We need the drive wheel's body for an indoor cleaning robot, two per robot and 6,000 a year. A soft tyre is bonded onto it.

Measure z along the axle, outward from its shoulder.
- Axle: 8 mm, with a flat 3 mm from the centre from z 0 to 9; M4 thread in its end. An M4 screw with a 12 mm washer holds the wheel.
- Bearing: its inner ring, 10.6 mm outside, ends at z 0. The bearing's fixed housing, 21.4 mm across, ends there too and comes from a plate at z -12. A screw head on that plate, 27 mm from the axle, reaches z -9.6.
- Tyre: 90 mm outside, z -10.5 to 13.5, bore 78 mm at its inner end, narrowing outward by 0.6° a side.

Torque peaks at 1.5 N m. In the worst case one wheel carries 62 N. Hair and carpet fibre must be kept from the bearing, and nothing may stand out beyond the tyre.

The flat on the axle decides the material. 1.5 N m on a half-flat 2.65 mm wide and 9 mm long gives about 850 N, or 36 MPa on average. Glass-filled nylon takes that, and injection moulding forms the D-shaped hole with the rest.

The wheel is a dish with its web at z 6.5 to 9, so the bearing housing sits inside it and the load stays close to the bearings. The rim is 78 mm across and about 2.3 mm thick, with the tyre's own 0.6° taper. Six ribs, 1.6 mm thick, stiffen the web on the outside. The screw head reaches 0.9 mm into the dish, clear of the web.

The hub touches the bearing through a 10.5 mm face, so it presses on the inner ring alone. Round the housing stands a ring of 23.5 mm bore that overlaps it by 4 mm. Hair has to turn through that gap of a little over 1 mm before it reaches the bearing.

The washer clamps a raised face round the hole, 13 mm across and 0.2 mm high. The web itself ends at z 9, flush with the axle; without the raised face, the washer on a wheel moulded slightly short would land on the axle and leave the wheel end play. The face stands at z 9.2, so the wheel can be up to 0.2 mm short there and still be clamped.

CAD program (OpenSCAD, mm):

```openscad
// Wheel. The axle's shoulder, from which the brief measures, is on z = 29 here; z points outward.

$fn = 96;
eps = 0.01;

WALL = 2.5;
DRAFT = 1;  // degrees
FINE = 0.6;  // draft of tall walls
// radii of inside corners: between walls, and at the roots of ribs
COVE = WALL / 2;
RIB_COVE = 0.7;
AXLE_D = 8;
AXLE_FLAT = 3;
AXLE_SHOULDER = 29;
AXLE_END = 38;
WHEEL_W = 24;
RIM_D = 78;
TRACK = 316;
WHEEL_CASE_X = 127.5;

inner = TRACK / 2 - WHEEL_W / 2 - WHEEL_CASE_X;
outer = TRACK / 2 + WHEEL_W / 2 - WHEEL_CASE_X;
web = AXLE_END - WALL;
seat = AXLE_END + 0.2;  // the washer's face, proud of the axle so that the wheel is clamped

// Section of a round feature of diameter d at start, narrowing by the draft towards end;
// over lengthens it backwards from start, along the same flanks.
module taper(d, start, end, draft = DRAFT, over = 0) {
    way = sign(end - start);
    root = d / 2 + over * tan(draft);
    tip = d / 2 - abs(end - start) * tan(draft);
    polygon([
        [-root, start - way * over],
        [root, start - way * over],
        [tip, end],
        [-tip, end]
    ]);
}

// Rounds the inside corners of a section.
module cove(r = COVE) {
    offset(r = -r, $fn = 32) offset(delta = r) children();
}

module section() {
    cove(RIB_COVE) {
        difference() {
            cove() {
                difference() {
                    taper(RIM_D, inner, outer, FINE);
                    taper(RIM_D - 4.6, inner, web, FINE, over = eps);
                }
                taper(14, web, AXLE_SHOULDER + 1, over = eps);
            }
            taper(RIM_D - 5.4, outer, AXLE_END, over = eps);
        }
        // labyrinth round the bearing boss
        difference() {
            taper(27.5, web, AXLE_SHOULDER - 4, over = eps);
            taper(23.5, web, AXLE_SHOULDER - 4 - eps, -DRAFT, over = 2 * eps);
        }
    }
    taper(10.5, AXLE_SHOULDER + 1, AXLE_SHOULDER, 0, over = eps);
    taper(13, AXLE_END, seat, 0, over = eps);
}

module axle_hole() {
    intersection() {
        circle(d = AXLE_D + 0.1);
        translate([-6, -6]) square([AXLE_FLAT + 0.05 + 6, 12]);
    }
}

difference() {
    union() {
        rotate_extrude($fn = 180)
            intersection() {
                section();
                square([RIM_D, outer + 1]);
            }
        for (i = [0:5])
            rotate([0, 0, 60 * i])
                translate([9, -0.8, AXLE_END - eps])
                    cube([RIM_D / 2 - 2 - 9, 1.6, 3 + eps]);
    }
    translate([0, 0, AXLE_SHOULDER - eps])
        linear_extrude(seat - AXLE_SHOULDER + 2 * eps)
            axle_hole();
}
```
